A lunch box lid needs a seal against its steel rim, 100,000 a year. The seal sits in a channel under the lid, 4.5 mm wide and 4.5 mm deep, with 1 mm radii in the roof's corners. The channel's centreline is a 152.3 x 114.3 mm rounded rectangle with 31 mm corners.

Measured from the channel's roof, the rim's crest stops 4.4 mm down when the lid is shut. The rim is a smooth 2.5 mm round bead, and its crest runs 0.6 mm outside the centreline, give or take 0.4 mm. The clips supply only 120 N in all, over 483 mm of rim, and about twice that for a moment as they close. Stew must not get out with the box upside down. The seal touches food, sees -20 to 100 °C and the dishwasher, and must come out by hand and go back without glue.

With 120 N over 483 mm I have 0.25 N/mm, too little to squeeze a flat ring properly. So the section is a solid ring, 4.5 mm wide and 4 mm high, with a small lip 1.3 mm high on its face.

The lip's tip lies on the centreline. The rim lands outside it even at the end of its play, folds it toward the food and beds in its root. Pressure from inside then presses the lip on. Total height is 5.3 mm, so the rim squeezes it by 0.9 mm, or 17%.

Food-grade silicone of 40 Shore A suits the temperatures. Barbs at mid-height make the ring 5 mm wide, 0.25 mm of grip a side, and R1 edges fit the roof's corners. It is compression moulded between two plates that part at the barbs' crest, away from the sealing face; flanks with 3 degrees of draft let it out.

The part in CadQuery (millimetres):

```python
"""Gasket. Hangs from the roof of the lid's channel, at z = 0."""

import math

import cadquery as cq

SHEET = 0.5
LENGTH = 152
WIDTH = 114
CORNER_R = 31
ROLL_D = 2.5
LID_PLAY = 0.4  # a side, between skirt and rim
RIDGE_WIDTH = 5.5
SKIRT = ROLL_D + LID_PLAY  # how far the skirt's outside stands beyond the body's wall
GASKET_BACK, GASKET_R, GASKET_DRAFT, BARB, BARB_GRIP = 4, 1, 3, 1.2, 0.25
LIP_HEIGHT, LIP_ROOT, LIP_R = 1.3, 1.1, 0.25
GASKET_WIDTH = RIDGE_WIDTH - 2 * SHEET

# a quarter of the body's plan
path = (
    cq.Workplane("XY")
    .moveTo(LENGTH / 2, 0)
    .lineTo(LENGTH / 2, WIDTH / 2 - CORNER_R)
    .tangentArcPoint((LENGTH / 2 - CORNER_R, WIDTH / 2), relative=False)
    .lineTo(0, WIDTH / 2)
    .wire()
)

tip = LIP_R - LIP_HEIGHT - GASKET_BACK / 2
lip = (
    cq.Workplane("XY")
    .polyline([(0, tip), (LIP_ROOT, tip + 2 * LIP_HEIGHT), (0, tip + 2 * LIP_HEIGHT)])
    .close()
    .offset2D(LIP_R)
)

waist = GASKET_WIDTH / 2
back = GASKET_BACK / 2
end = waist - back * math.tan(math.radians(GASKET_DRAFT))
ring = (
    cq.Sketch()
    .polygon([(-end, -back), (end, -back), (waist, 0), (end, back), (-end, back), (-waist, 0), (-end, -back)])
    .vertices("<Y or >Y")
    .fillet(GASKET_R)
    .reset()
    .slot(GASKET_WIDTH + 2 * BARB_GRIP - BARB, BARB)
    .face(lip.val())
    .clean()
)

gasket = (
    cq.Workplane("XZ", origin=(LENGTH / 2 + SKIRT - RIDGE_WIDTH / 2, 0, -GASKET_BACK / 2))
    .placeSketch(ring)
    .sweep(path)
    .mirror("YZ", (0, 0, 0), union=True)
    .mirror("XZ", (0, 0, 0), union=True)
)

result = gasket
```
